- Keeps one end of a battery pack down in its rack; a finger turns it a quarter turn to free the pack.
- Pivot: a shoulder screw, 4 mm across and 4 mm long, with a 7 mm head. A wave washer, 0.5 mm thick, goes under the head for friction.
- Pack: its end face is 9.5 mm from the pivot, its top just below the seat. At the end with the lead the top is bevelled, and rises 1 mm in 2 mm away from the end face: it reaches the seat's level 19.5 mm from the pivot, so the catch must end short of that.
- Stop: a fence 9 mm wide, its face 4.8 mm behind the pivot, must stop the catch both shut and open.
- Left-hand and right-hand positions both occur.
- Load: 63 N upward at the tip in a 3 g jolt.
- Rain and gloves. 240 a year.

One shape has to serve both hands, so the catch is a flat bar with no top or bottom: turned over, it becomes the other hand. It is profiled from 4 mm 6061 flat bar, milled down to its thickness and anodised.

It reaches 18.5 mm from the pivot, which puts 9 mm over the pack. It is 9 mm wide and 3.3 mm thick. The 4 mm shoulder then leaves 0.7 mm for the wave washer, which sets the friction. The bore is 4.1 mm.

At the bore the section is weakest: 4.9 mm of width gives 8.9 mm³. With 63 N at the tip that is about 130 MPa, half of 6061's yield.

The heel does the stopping. One back corner is nearly square and strikes the fence if the shut catch is turned the wrong way. The other is fully round, so it can swing open until its long side meets the fence. The tip's corners are rounded for the finger.

The part in OpenSCAD (millimetres):

```openscad
// Pack catch. A turn button, which points to -y from its pivot; turned over, it serves the other hand.

$fn = 96;

PAD_GAP = 4;
CATCH_AT = [33.5, 5.5];
CATCH_W = 9;
CATCH_T = 3.3;
CATCH_OVER = 9;
CATCH_BORE = 4.1;

CATCH_L = CATCH_AT[1] + PAD_GAP + CATCH_OVER;

r = CATCH_W / 2;
eps = 0.01;

module outline() {
    hull() {
        for (side = [-1, 1])
            translate([side * 0.5, -CATCH_L + r - 0.5])
                circle(r - 0.5);
        translate([r - 0.5, r - 0.5])
            circle(0.5);
        circle(r);
    }
}

module catch() {
    difference() {
        linear_extrude(CATCH_T, center = true)
            outline();
        cylinder(h = CATCH_T + 2 * eps, d = CATCH_BORE, center = true);
    }
}

catch();
```
